Each video microscope of an alignment station hangs from an upright at the back of the breadboard. The image shakes if the upright bends.

Heights are measured from the upright's foot.
- Foot: stands in a flange with a Ø38 H7 recess, 2 mm deep. One M8 screw comes up from below and reaches 15.5 mm into the upright.
- A split clamp with a Ø38 H7 bore, 76 mm high, grips it somewhere between 262 and 344 mm. The user slackens it to slide and swing it, so the surface must stay smooth.
- Load: 30 N, up to 250 mm out from the axis, so 7.5 N m at the clamp.
- The lean at the clamp should stay below 0.2 mrad.
- Laboratory air and alcohol wipes, in plain view.
- 120 a year.

The bores settle the diameter, so material and section have to provide the stiffness. A solid bar of 303 stainless leans 7,500 × 306 / (193,000 × 102,000) = 0.12 mrad at the clamp's middle. Aluminium, with about a third of the modulus, would lean 0.33 mrad and miss the limit. Stainless also needs no coating that the clamp could scratch.

The bar is turned, ground to 37.96 mm and polished. It then slides in the H7 bores with 0.04 mm of play or slightly more, and the split clamp closes that easily.

It is 349 mm long, so the clamp has its full height of grip with 5 mm to spare. The foot has an M8 thread 18 mm deep, 2.5 mm more than the screw needs. A 0.5 mm chamfer there keeps nearly the whole end face bearing on the flange. The top has a 1 mm chamfer, which leads the clamp on.

The model, in CadQuery:

```python
"""Post."""

from math import radians, tan
import cadquery as cq

POINT = 1 / tan(radians(59))  # height of a drill's point over its radius
PLAY = 0.04  # running fits; it comes off the shaft
POST_D = 38
POST_TOP = 362
FLANGE_T = 15
FLANGE_REGISTER = 2

POST_FOOT = FLANGE_T - FLANGE_REGISTER
POST_L = POST_TOP - POST_FOOT

r = POST_D / 2 - PLAY / 2
post = (
    cq.Workplane("XY")
    .circle(r)
    .extrude(POST_L)
    .faces("<Z")
    .chamfer(0.5)
    .faces(">Z")
    .chamfer(1)
)

# Blind thread, with the tap drill going three pitches deeper.
size, pitch, depth = 8, 1.25, 18
drill_r = (size - pitch) / 2
drill_depth = depth + 3 * pitch
tapped = (
    cq.Workplane("XZ")
    .polyline([
        (0, 0),
        (size / 2, 0),
        (size / 2, depth),
        (drill_r, depth),
        (drill_r, drill_depth),
        (0, drill_depth + drill_r * POINT),
    ])
    .close()
    .revolve(360, (0, 0, 0), (0, 1, 0))
)

result = post.cut(tapped)
```
